Anyone must be able to stop a robotic mower by hitting this button anywhere on its top, with up to 200 N, in sun and rain; 20,000 are needed a year. From the centre of its opening, 36.8 × 76.8 mm in a roof 2.5 mm thick, with the roof's upper face as zero, a guide, whose bore narrows from 16.9 mm at its mouth to 15.6 mm at its foot, stands below and ends at −57.3 mm in a ledge with a 12.8 mm hole. A spring of 20 mm outer diameter stands on the guide at −45 and needs a seat at +7.5 mm to press with 7 N, and a magnet, 12 mm across and 5 high, must hang with its lower face at −53.8 and move 5 mm straight down toward a sensor.

A wide cap on one spring tends to tip when it is hit at an end. A stem 60 mm long prevents that: with the play in guide and opening, the cap tilts by only about a degree before it moves down.

It is moulded in red ASA, which keeps its colour in the sun. The cap is 36 × 76 mm at its foot and stands 12 mm proud, so 7 mm of that remains when it is pressed. A flange 2.5 mm wide under the roof keeps it captive.

The stem is 15 mm across at its tip and hollow, which keeps its wall between 1.5 mm at the tip and 3 mm at the root and gives the magnet a pocket to be glued into. The magnet stands 1.5 mm out and passes the ledge, while the stem's ring lands on it: 200 N over 48 mm² is 4 MPa. The same blow 30 mm off centre bends the stem's root with about 17 MPa. The cap's roof must pass these 6 Nm from the stem to the side walls, and is 4.5 mm thick for that: reckoned as a round plate of 15 mm radius it sees 20 to 26 MPa, while ASA yields at about 45. A roof of 2.5 mm would see 65 to 85 MPa. The thicker one takes about three times as long to cool in the mould, which 20,000 a year allow.

Everything opens up or down, so the mould needs no slides.

CAD program (CadQuery, mm):

```python
"""Stop cap. Its long stem runs in the guide under the roof, so that a blow on either end moves it straight down.
The roof's upper face lies at z = 295, and the centre of its opening at x = -2, y = 0."""

import cadquery as cq

HEAD_WALL = 2.5
PLINTH_TOP = 295
STOP_X, STOP_SIZE, STOP_TOP, STOP_TRAVEL = -2, (36, 76), 307, 5
STOP_ROOF = 4.5  # passes a blow on either end from the side walls to the stem
LID_TOP = 236
STOP_STEM = 15
STOP_MAGNET = (12, 5)
STOP_LIP = LID_TOP + 1.7  # where the stem lands


def level(z):
    return cq.Workplane("XY", origin=(STOP_X, 0, z))


def stop_outline(z, grow=0.0):
    """The cap's outline at height z, moved outward by grow."""
    length, width = STOP_SIZE
    outline = cq.Sketch().rect(length + 2 * grow, width + 2 * grow).vertices().fillet(8 + grow)
    return level(z).placeSketch(outline)


def stop_magnet_z():
    """The sensor sees 29 mT with the cap up and 80 with it down; the stop trips at 53."""
    return LID_TOP + 0.2 + STOP_TRAVEL


flange, magnet_top = PLINTH_TOP - HEAD_WALL, stop_magnet_z() + STOP_MAGNET[1]
stem_bottom, roof = STOP_LIP + STOP_TRAVEL, STOP_TOP - STOP_ROOF

cap = stop_outline(flange).extrude(STOP_TOP - flange, taper=3).faces(">Z").edges().fillet(3)
cap = cap.union(stop_outline(flange - 2, 2.5).extrude(2))

hollow = stop_outline(flange - 3, -2.1).extrude(roof - (flange - 3), taper=3)
cap = cap.cut(hollow.faces(">Z").edges().fillet(HEAD_WALL / 2))

stem = level(stem_bottom).circle(STOP_STEM / 2).extrude(STOP_TOP - 1 - stem_bottom, taper=-0.55)
magnet = level(stop_magnet_z()).circle((STOP_MAGNET[0] + 0.1) / 2).extrude(STOP_MAGNET[1])
bore = level(magnet_top).circle((STOP_MAGNET[0] - 0.8) / 2).extrude(roof - magnet_top, taper=0.55)

result = cap.union(stem).cut(magnet).cut(bore)
```
